When the lid of our crawler closes, the slack of several 2.5 to 4 mm leads has to go somewhere other than into the gears. Design what holds it. 120 a year.

Heights are from the tops of two 30 mm motors lying side by side, 31 mm between axes; lengths are from a line through two M3 threads at the motors' front, 31 mm apart and level with the tops.

- Gear trains run on both sides, 32 mm from the middle.
- Bevel and spur gears turn in front, their teeth no nearer than 11 mm to the line.
- Another cover begins 117 mm behind the line; leads arrive from there.
- The closed lid comes down to 13 mm, except for a room 44 mm wide in its middle, where a circuit board hangs at 34 mm.

The motors get warm. The only load is the leads' own push.

The job is a light trough with an open top and an open rear. I print it in ASA: 120 a year repay no mould, and ASA stands the warmth of the motors better than PLA.

It is 60 mm wide, which leaves 2 mm to the gears on either side, and 123 mm long, ending 1 mm short of the next cover. Walls of 1.6 mm and a floor of 2 mm suffice for leads. The side walls end at 12.4 mm, 0.6 mm under the lid, so a loop cannot slip over them once it is closed.

Leads could still jump forward into the bevel gears where the lid has its room. The front wall therefore rises to 32 mm over a width of 40 mm, inside that 44 mm room. A wall of 23 mm is too low: 11 mm stay open under the circuit board, and a 4 mm lead passes. At 32 mm the wall leaves 2 mm, less than the thinnest lead; the board must carry no parts above it. It stands 7 mm ahead of the screws, 4 mm behind the teeth in front. Two 3.5 mm holes take the screws; the floor rests on the motors.

The part in CadQuery (millimetres):

```python
"""Cable tray. It lies on the drive motors and takes the leads' loops as the lid closes; its walls keep them from the gears. The motors' tops lie at z = 15, the line through the two threads at y = 33; +y runs to the rear."""

import cadquery as cq

MOTOR_X, MOTOR_Y = 15.5, 36
DRIVE_MOTOR = dict(d=30, gear=43, can=56, encoder=12, boss=16, pcd=22, screw=3, holes=4, shaft=6, out=21, nose=8)
MOUNT_T = 6
MOUNT_TOP = DRIVE_MOTOR["d"] / 2
GUARD_T, GUARD_W, GUARD_TOP = 1.6, 60, 27.4  # walls, width over them, upper edge
TRAY_Y, TRAY_FLOOR, TRAY_FRONT, TRAY_SCREWS = (26, 149), 2, (40, 47), [(side * MOTOR_X, MOTOR_Y - MOUNT_T / 2) for side in (1, -1)]  # front wall: width and upper edge


def block(width, y, z):
    """A block centred on x = 0, from y[0] to y[1] and z[0] to z[1]."""
    return cq.Workplane("XY", origin=(0, y[0], z[0])).box(width, y[1] - y[0], z[1] - z[0], centered=(True, False, False))


pocket = block(
    GUARD_W - 2 * GUARD_T,
    (TRAY_Y[0] + GUARD_T, TRAY_Y[1] + GUARD_W),
    (MOUNT_TOP + TRAY_FLOOR, MOUNT_TOP + TRAY_FLOOR + GUARD_TOP),
).edges("|Z").fillet(3)
front = block(TRAY_FRONT[0], (TRAY_Y[0], TRAY_Y[0] + GUARD_T), (GUARD_TOP, TRAY_FRONT[1]))
screws = cq.Workplane("XY", origin=(0, 0, MOUNT_TOP)).pushPoints(TRAY_SCREWS).circle(3.5 / 2).extrude(TRAY_FLOOR)

tray = (
    block(GUARD_W, TRAY_Y, (MOUNT_TOP, GUARD_TOP))
    .edges("|Z")
    .fillet(3 + GUARD_T)
    .cut(pocket)
    .union(front)
    .cut(screws)
)

result = tray
```
